Two parallel rods of a delta robot are linked by a pair of tie plates, one in front and one behind. On each rod, this part gives the plates something to pivot on.
- Datum: the rod's axis. The rod is 13 in diameter, partly carbon tube that must not be drilled.
- The pivot axis crosses the rod's axis at a right angle.
- Each plate holds a flanged plastic bush of bore 6. The flange faces lie 14 to either side of the datum, and the bushes end at 18.
- Up to 180 N on each bush, reversing; swing up to ±39°
- Washed daily
- 2,400 a year

Since the tube can't be drilled, the collar goes round it and is bonded. It is turned from 303 bar with both journals, then bored across to 13.15, which leaves 0.075 all round for adhesive.

The body is 18 in diameter, so up to 2.4 of wall remains beside the rod. It is 27.75 long between bush flanges that stand 28 apart, which gives 0.25 of end play.

The journals are 5.95 and end at 18.4, just past the bushes. With 180 N about 2 from the shoulder, they see 180 × 2.1 / 20.7 mm³ = 18 MPa. Stainless bar needs no coating that the bushes could wear through.

The part in build123d (millimetres):

```python
"""Pivot collar."""

import math
from collections import namedtuple
from build123d import *

Holes = namedtuple("Holes", "places d depth kind pitch", defaults=("through", 0))  # kind: through, blind, seat, bore, tap, tap through, ream, ream through
Turned = namedtuple("Turned", "outside inside", defaults=((),))  # (diameter, z) or (diameter, z, radius of the arc that ends there, negative if hollow), z rising
COARSE = {3: 0.5, 4: 0.7, 5: 0.8, 6: 1, 8: 1.25, 10: 1.5, 12: 1.75}  # ISO 261
DRILL_POINT = 140


def tan(angle):
    return math.tan(math.radians(angle))


def facing(way, *points):
    """Places whose z axis points the given way, out of the metal."""
    return [Plane(origin=point, z_dir=way).location for point in points]


def stepped(start, *steps, edge=0.5, bore=False):
    """Outline of a stepped shaft or bore from (diameter, end) steps, with a lead-in chamfer on each edge that stands out."""
    side, points, low = -1 if bore else 1, [], start
    for k, (d, high) in enumerate(steps):
        rises = [side * (d - steps[j][0]) / 2 if 0 <= j < len(steps) else 9 for j in (k - 1, k + 1)]
        first, last = (edge if rise >= 1.5 * edge else 0 for rise in rises)
        points += [(d - 2 * side * first, low)] * bool(first) + [(d, low + first), (d, high - last)] + [(d - 2 * side * last, high)] * bool(last)
        low = high
    return points


LINER_D = 21.5
TUBE_D = 13
GLUE = 0.15
TIE_GAP = 30
BUSH, JOURNAL_D = (6, 8, 4, 12, 1), 5.95  # bore, outside, length, flange, its thickness
CHEEK = TIE_GAP / 2 - BUSH[4] - 0.125  # 0.25 of end play
PIVOT_COLLAR = Turned(stepped(-CHEEK - 4.5, (JOURNAL_D, -CHEEK), (18, CHEEK), (JOURNAL_D, CHEEK + 4.5)))
PIVOT_COLLAR_HOLES = {"rod hole": Holes(facing((0, 1, 0), (0, 9, 0)), TUBE_D + GLUE, 18.5, "bore")}


def half_section(turned):
    """The face that revolves about z into a turned piece."""
    outside, inside = list(turned.outside), list(turned.inside)
    axis = [(0, z) for d, z, *_ in (outside[-1], outside[0]) if d]
    points = outside + (inside[::-1] or axis)
    with BuildSketch(Plane.XZ) as section:
        with BuildLine():
            for a, b in zip(points, points[1:] + points[:1]):
                ends = (a[0] / 2, a[1]), (b[0] / 2, b[1])
                RadiusArc(*ends, -b[2]) if len(b) > 2 else Line(*ends)
        make_face()
    return section.sketch


def pitch_of(holes):
    return holes.pitch or COARSE[holes.d]


def pilot_of(holes):
    """Diameter and depth of the drilled hole under a tap or reamer."""
    if holes.kind.startswith("tap"):
        return round(holes.d - pitch_of(holes) + 0.01, 1), holes.depth + 3 * pitch_of(holes) * (holes.kind == "tap")
    if holes.kind.startswith("ream"):
        return round(holes.d - 0.2, 1), holes.depth + (holes.kind == "ream")
    return holes.d, holes.depth


def lead_in(holes):
    """The chamfer at the mouth of a wide bore."""
    return 0.5 * (holes.kind == "bore" and holes.d >= LINER_D)


def drill(table):
    """Cuts a table of holes into the part that is being built."""
    for holes in table.values():
        edge = lead_in(holes)
        outline = [(holes.d, -holes.depth), (holes.d, -edge)] + [(holes.d + 2 * edge, 0)] * bool(edge)
        if holes.kind in ("tap", "ream", "blind"):
            d, depth = pilot_of(holes)
            outline = [(0, -depth - d / 2 / tan(DRILL_POINT / 2))] + [(d, -depth), (d, -holes.depth)] * (holes.kind != "blind") + outline
        cutter = revolve(half_section(Turned(outline)), Axis.Z, mode=Mode.PRIVATE)
        with Locations(*holes.places):
            add(cutter, mode=Mode.SUBTRACT)


turned = PIVOT_COLLAR
holes = PIVOT_COLLAR_HOLES

with BuildPart() as piece:
    revolve(half_section(turned), Axis.Z)
    drill(holes or {})

result = piece.part
```
